Design the joint that lets a fire hose swing sideways under a drone's lance while water or foam flows through it. It turns on a 45.7 mm journal that rises 5.7° to the front, between a shoulder and a circlip 64.4 mm apart. From the journal's middle, a 25 mm port opens downward, 2 mm O-rings sit from 20.5 to 23.2 mm to each side, and 46 mm guide rings from 25.5 to 29.5 mm. Below, a swivel with a G 1 male thread 12 mm long screws in, set in locking sealant, and has to hang plumb. The hose pulls with 600 N, the pressure can reach 20 bar, and the joint swings 58° to each side, though full flow is needed only near plumb. Sixty a year are wanted.

Since the O-rings are equal, pressure doesn't push the joint along the pipe, and a plain ring with a branch is enough. I mill it from a 6061-T6 block, bore it on the lathe and anodise it.

It is 64 mm long, which leaves 0.4 mm of play. The bore is 46 mm where seals and guides run. In the middle it widens to 49 mm over the port, which leaves a gap of about 1.6 mm to fill the lance through when the hose lies to one side. Ramps join the two diameters, and the ends are chamfered, so the O-rings aren't cut on the way in. The thinnest wall is 3.5 mm, and 20 bar on 49 mm stress it to 14 MPa. The guides carry 600 N on 2 x 4 x 46 mm, or 1.6 MPa.

The branch is 44 mm wide, with 5 mm of metal round the G 1 thread, which is 14 mm deep. Its mouth is cut 5.7° off square, so the swivel hangs plumb.

CAD program (FreeCAD, mm):

```python
"""Banjo. Z runs forward along the journal from its middle, and X points to the underside, square to the journal."""

import math

import FreeCAD as App
import Part
from FreeCAD import Vector

LANCE_RISE = 5.7
BANJO_D = 56
BANJO_BORE = 46
BANJO_L = 64
GALLERY_D, GALLERY_FLAT, GALLERY_RAMP = 49, 15, 4
BRANCH_W, BRANCH_L, BRANCH_D, BRANCH_THREAD, BRANCH_CORE, BRANCH_BORE = 44, 47, 33.25, 14, (30.5, 18), 25  # G 1, ISO 228
HALF_BANJO = [(GALLERY_D / 2, GALLERY_FLAT), (BANJO_BORE / 2, GALLERY_FLAT + GALLERY_RAMP), (BANJO_BORE / 2, BANJO_L / 2 - 2), (BANJO_BORE / 2 + 0.7, BANJO_L / 2)]  # ramps lead the seals in
BANJO_IN = [(r, -z) for r, z in reversed(HALF_BANJO)] + HALF_BANJO
BRANCH = App.Placement(Vector(0, 0, 0), App.Rotation(Vector(0, 1, 0), 90 + LANCE_RISE)) * App.Placement(Vector(0, 0, BRANCH_L), App.Rotation())  # the mouth of the banjo, which looks straight down


def turned(outside):
    """A solid of revolution about Z within an outline that runs upward."""
    outline = [(0, outside[0][1])] + outside + [(0, outside[-1][1])]
    points = [Vector(r, 0, z) for r, z in outline]
    face = Part.Face(Part.makePolygon(points + points[:1]))
    return face.revolve(Vector(0, 0, 0), Vector(0, 0, 1), 360)


def banjo_section():
    radius, half, fillet, end = BANJO_D / 2, BRANCH_W / 2, 12, BRANCH_L + 4
    # centre of the fillet between the round and the flat side of the branch
    cy = half + fillet
    cx = math.sqrt((radius + fillet) ** 2 - cy ** 2)
    centre = Vector(cx, cy, 0)
    on_round = centre * (radius / (radius + fillet))
    on_side = Vector(cx, half, 0)
    towards = (on_round - centre) + (on_side - centre)
    middle = centre + towards * (fillet / towards.Length)

    def across(p):
        return Vector(p.x, -p.y, p.z)

    corner = Vector(end, half, 0)
    edges = [
        Part.Arc(on_round, Vector(-radius, 0, 0), across(on_round)).toShape(),
        Part.Arc(across(on_round), across(middle), across(on_side)).toShape(),
        Part.LineSegment(across(on_side), across(corner)).toShape(),
        Part.LineSegment(across(corner), corner).toShape(),
        Part.LineSegment(corner, on_side).toShape(),
        Part.Arc(on_side, middle, on_round).toShape(),
    ]
    return Part.Face(Part.Wire(edges))


section = banjo_section()
section.translate(Vector(0, 0, -BANJO_L / 2))
banjo = section.extrude(Vector(0, 0, BANJO_L))

beyond_mouth = Part.makeBox(120, 120, 30, Vector(-60, -60, 0))
banjo = banjo.cut(beyond_mouth.transformed(BRANCH.toMatrix()))
banjo = banjo.cut(turned(BANJO_IN))
for d, deep in ((BRANCH_D, BRANCH_THREAD), BRANCH_CORE, (BRANCH_BORE, BRANCH_L)):
    hole = Part.makeCylinder(d / 2, deep, Vector(0, 0, -deep))
    banjo = banjo.cut(hole.transformed(BRANCH.toMatrix()))

result = banjo
Part.show(result)
```
